- Left side member of a folding deck chair's seat frame; its rear end is a foot. 20,000 a year, used outdoors.
- Datum: main pivot axis; x to the rear, y up, in mm.
- Pivot: 8 mm steel sleeve, closed on this side by a 14.5 mm bolt head, 2 thick, to lie below the inner face. The sleeve leaves 17 for this rail, including 1 of play.
- Cross bars meet the inner face with round-ended tenons 24.8 (along x) x 9.8 x 14, at (-189, 3), (-149, 3) and (745, 0).
- A 20 mm prop bar rests across the rail, its axis at y 17.5 and x 470, 580 or 690. It slides in from the front down a 20 degree slope, then presses down and rearward.
- A 3 mm latch plate on the inner face has 3.8 mm countersunk holes at x 443, 497, 607 and 717, y -6.5.
- Ground load: 400 N up at the foot, 267 behind the first bar position.
- Sideways room: 22.5, of which a washer on the outer face at the pivot takes 2.

The prop bar has to be stopped by the rail itself, so the section under its notch governs. I use straight-grained acacia, planed to 35 x 20 mm and sawn to 1,000 mm. A notch 10 mm deep leaves 25 mm: 400 N x 267 mm over 20 x 25² / 6 mm³ is about 51 MPa, against roughly 90 MPa for clear wood.

Each notch has a round seat of 20.5 mm, loose enough for the bar and without a sharp root, and a 20 degree ramp leading in from the front. A router cuts these along with three round-ended mortises, 25 x 10 x 15 mm.

The pivot hole is 8.2 mm. Its 18 x 4 mm counterbore hides the head and leaves 16 mm of wood on the sleeve, which keeps the 1 mm of play. Four pilot holes, 2.5 x 15 mm, take 3.5 x 16 mm screws for the latch plate and stop 5 mm short of the outer face. The ends are rounded to 10 mm.

The model, in CadQuery:

```python
"""Left seat rail."""

import math

import cadquery as cq

RAIL_W, RAIL_T = 35, 20
END_R, EDGE_R = 10, 3
SEAT_FRONT, SEAT_REAR = 225, 775
SEAT_PIVOTS = [(0, 0)]
BAR_W = 35
SLOT = 5  # the sling passes between two bars
FRONT_BAR_AT = 36 - SEAT_FRONT
KNEE_BAR_AT = FRONT_BAR_AT + BAR_W + SLOT  # lower sling bar
FRONT_RISE = 3  # both sit above the rails' centre line, which leaves more wood under their tenons
REAR_BAR_AT = SEAT_REAR - 30
SEAT_MORTISES = [(FRONT_BAR_AT, FRONT_RISE), (KNEE_BAR_AT, FRONT_RISE), (REAR_BAR_AT, 0)]
MORTISE_W, MORTISE_T, MORTISE_DEEP = 25, 10, 15
PROP_BAR_D = 20
NOTCH_D, NOTCH_DEEP = 20.5, 10
RAMP, RAMP_L = 20, 40  # the bar slides down a ramp into each notch
NOTCH_MIDDLE, NOTCH_PITCH = 580, 110  # the back stands at 52, 46 and 40.5 degrees; upright, the chair is 985 high
NOTCHES = [NOTCH_MIDDLE + i * NOTCH_PITCH for i in (-1, 0, 1)]
NOTCH_Y = RAIL_W / 2 - NOTCH_DEEP + NOTCH_D / 2
PROP_BAR_Y = RAIL_W / 2 - NOTCH_DEEP + PROP_BAR_D / 2
STATIONS = [x - NOTCH_MIDDLE for x in NOTCHES]
SCREW_X, SCREW_Y = 27, -24  # below and behind each bar position, and one ahead of the first
RACK_SCREWS = [(STATIONS[0] - SCREW_X, SCREW_Y)] + [(x + SCREW_X, SCREW_Y) for x in STATIONS]
PILOT_D, PILOT_DEEP = 2.5, 15
PIVOT_HOLE, SINK_D, SINK_DEEP = 8.2, 18, 4


def polar(length, angle):
    a = math.radians(angle)
    return cq.Vector(length * math.cos(a), length * math.sin(a))


def notch_line(r):
    """Down the ramp, round the seat and up the rear wall, at r from a notch's centre."""
    foot = polar(r, -90 - RAMP)
    top = foot + polar(RAMP_L, 180 - RAMP)
    return top, foot, cq.Vector(r, 0), cq.Vector(r, top.y)


top, foot, wall, lip = notch_line(NOTCH_D / 2)
notch = (
    cq.Workplane("XY")
    .polyline([wall, lip, top, foot])
    .threePointArc(polar(NOTCH_D / 2, -(90 + RAMP) / 2), wall)
    .close()
    .extrude(RAIL_T / 2, both=True)
)

part = (
    cq.Workplane("XY", origin=((SEAT_REAR - SEAT_FRONT) / 2, 0, 0))
    .box(SEAT_FRONT + SEAT_REAR, RAIL_W, RAIL_T)
    .edges("|Z")
    .fillet(END_R)
    .faces("|Z")
    .edges()
    .fillet(EDGE_R)
    .faces(">Z")
    .workplane(origin=(0, 0, 0))
    .pushPoints(SEAT_PIVOTS)
    .cboreHole(PIVOT_HOLE, SINK_D, SINK_DEEP)
    .faces(">Z")
    .workplane(origin=(0, 0, 0))
    .pushPoints(SEAT_MORTISES)
    .slot2D(MORTISE_W, MORTISE_T)
    .cutBlind(-MORTISE_DEEP)
)
for x in NOTCHES:
    part = part.cut(notch.translate((x, NOTCH_Y, 0)))

result = (
    part.faces(">Z")
    .workplane(origin=(NOTCH_MIDDLE, PROP_BAR_Y, 0))
    .pushPoints(RACK_SCREWS)
    .hole(PILOT_D, PILOT_DEEP)
)
```
